Two identical springs, one on each face of an upright brass tang, grip a flat relay blade and pass 10 A into it; design that spring. The tang is 0.8 mm thick and 4.5 mm wide and high, with a 1.6 mm hole at its centre for a 1.5 mm rivet that goes through both springs. From the rivet's axis, the 4.75 x 0.5 mm blade comes straight down to 8.85 mm above, the ceiling is at 12.85 mm, and there is 1.7 mm of room to either side of the blade's middle plane from the rivet up, but in some places only 1.4 mm from 8.75 mm above it upward. Each spring should press with 5 to 9 N and survive repeated plugging at up to 100 °C; 3,000,000 are needed a year.

Current and spring force meet in one thin piece, so the material is phosphor bronze, which conducts and keeps its spring. Three million a year go through a progressive die, and the leaves are tinned before riveting.

The leaf is 0.5 mm thick and 4.5 mm wide, matching the tang. Its flat foot takes the 1.6 mm rivet hole. Above the tang it leans in 2.5° over 8.9 mm, just enough to bring the two leaves together on the middle plane. Before riveting it is bent 1.8° further, so the pair already press on each other, and the blade's 0.25 mm then brings each to 0.52 mm of deflection and 3 x 110,000 x 0.047 x 0.52 / 9.8³ = about 8.5 N, or somewhat less as the foot gives under the rivet's head. That is within the 5 to 9 N, but near its top. They pinch the blade about 2.3 mm above its tip. The top flares out at 35° as a lead-in and stays below the ceiling.

Bends have a 1.0 mm inside radius, two thicknesses, so that they do not crack. At 9 N, with about 9.8 mm from the rivet head's edge to the pinch, the bending stress is 9 x 9.8 / 0.19 = 460 MPa, so the strip must be spring temper.

CAD program (CadQuery, mm):

```python
"""Blade contact. One leaf of a pair, about its rivet. Riveted to the tang, the two press on each other."""

import math

import cadquery as cq

STRIP_T = 0.8
TANG_H = 4.5
CLIP_T, CLIP_R, CLIP_W, CLIP_LEAF, CLIP_LIP = 0.5, 1.0, 4.5, 8.9, 0.6
CLIP_LEAN = 2.5
CLIP_FLARE = 37.5
RIVET_HOLE = 1.6
RIVET_GRIP = STRIP_T + 2 * CLIP_T


def polar(centre, distance, angle):
    """The point at a distance and an angle in degrees from a centre."""
    a = math.radians(angle)
    return centre[0] + distance * math.cos(a), centre[1] + distance * math.sin(a)


radius, x = CLIP_R + CLIP_T / 2, (STRIP_T + CLIP_T) / 2
inner, outer = radius - CLIP_T / 2, radius + CLIP_T / 2

# Bend centres, and the angles at which the waist begins and ends
root = (x - radius, TANG_H / 2)
waist = polar(polar(root, 2 * radius, CLIP_LEAN), CLIP_LEAF, 90 + CLIP_LEAN)
waist_start = 180 + CLIP_LEAN
waist_end = waist_start - CLIP_FLARE
waist_mid = (waist_start + waist_end) / 2

contact = (
    cq.Workplane("XZ")
    .moveTo(x + CLIP_T / 2, -TANG_H / 2)
    .lineTo(x + CLIP_T / 2, TANG_H / 2)
    .threePointArc(polar(root, outer, CLIP_LEAN / 2), polar(root, outer, CLIP_LEAN))
    .lineTo(*polar(waist, inner, waist_start))
    .threePointArc(polar(waist, inner, waist_mid), polar(waist, inner, waist_end))
    .polarLine(CLIP_LIP, waist_end - 90)
    .polarLine(CLIP_T, waist_end)
    .lineTo(*polar(waist, outer, waist_end))
    .threePointArc(polar(waist, outer, waist_mid), polar(waist, outer, waist_start))
    .lineTo(*polar(root, inner, CLIP_LEAN))
    .threePointArc(polar(root, inner, CLIP_LEAN / 2), polar(root, inner, 0))
    .lineTo(x - CLIP_T / 2, -TANG_H / 2)
    .close()
    .extrude(CLIP_W / 2, both=True)
)
rivet_hole = cq.Workplane("YZ").circle(RIVET_HOLE / 2).extrude(RIVET_GRIP, both=True)

result = contact.cut(rivet_hole)
```
